A fan that stands apart draws a laser cutting machine's fumes out through a box at its rear, and this part connects that box to the customer's extraction hose. The box ends in a flat, upright wall of 2 mm steel, 300 mm square, with a 243 mm round hole in its middle. The hose has a 250 mm bore, slips on from outside and is held by a band clamp that needs at least 40 mm of straight length. The part carries 3,400 m³/h of warm air with metal dust, and the pull of the hose; it may stand out up to 100 mm from the wall, and 300 are needed a year.

The hose sets the outside and the hole sets the inside, so a plain ring of tube does the job. I make it 249 mm outside, which leaves 0.5 mm all round for the hose to slip on. A 3 mm wall brings the bore to 243 mm, flush with the hole, so there is no step to catch dust. Air speed is 0.944 m³/s / 0.0464 m² = 20 m/s.

The length is 60 mm: 40 for the clamp and 20 to keep it clear of the weld at the root. About 21 mm of flat wall remains outside the tube at the narrowest places, enough to weld all round.

S235 welds readily to the steel box and is painted together with it. Tube of this size is rolled and welded to order, and sawing then gives each ring in one cut. A spun or pressed collar would need tooling that 300 a year does not justify.

The part in build123d (millimetres):

```python
"""Exhaust spigot. Takes a 250 mm extraction hose.

Drawn standing on end: z = 0 is the face of the box's wall, and z points out of it, level in the machine.
"""

from build123d import *

THICK_SHEET = 3
SPIGOT_D = 249
SPIGOT_L = 60


def oblong(us, vs):
    return [(us[0], vs[0]), (us[1], vs[0]), (us[1], vs[1]), (us[0], vs[1])]


def turned(outline, mode=Mode.ADD):
    """An outline of (radius, z), revolved about z."""
    with BuildSketch(Plane.XZ) as sketch:
        Polygon(*outline, align=None)
    revolve(sketch.sketch, Axis.Z, mode=mode)


with BuildPart() as p:
    turned(oblong((SPIGOT_D / 2 - THICK_SHEET, SPIGOT_D / 2), (0, SPIGOT_L)))

result = p.part
```
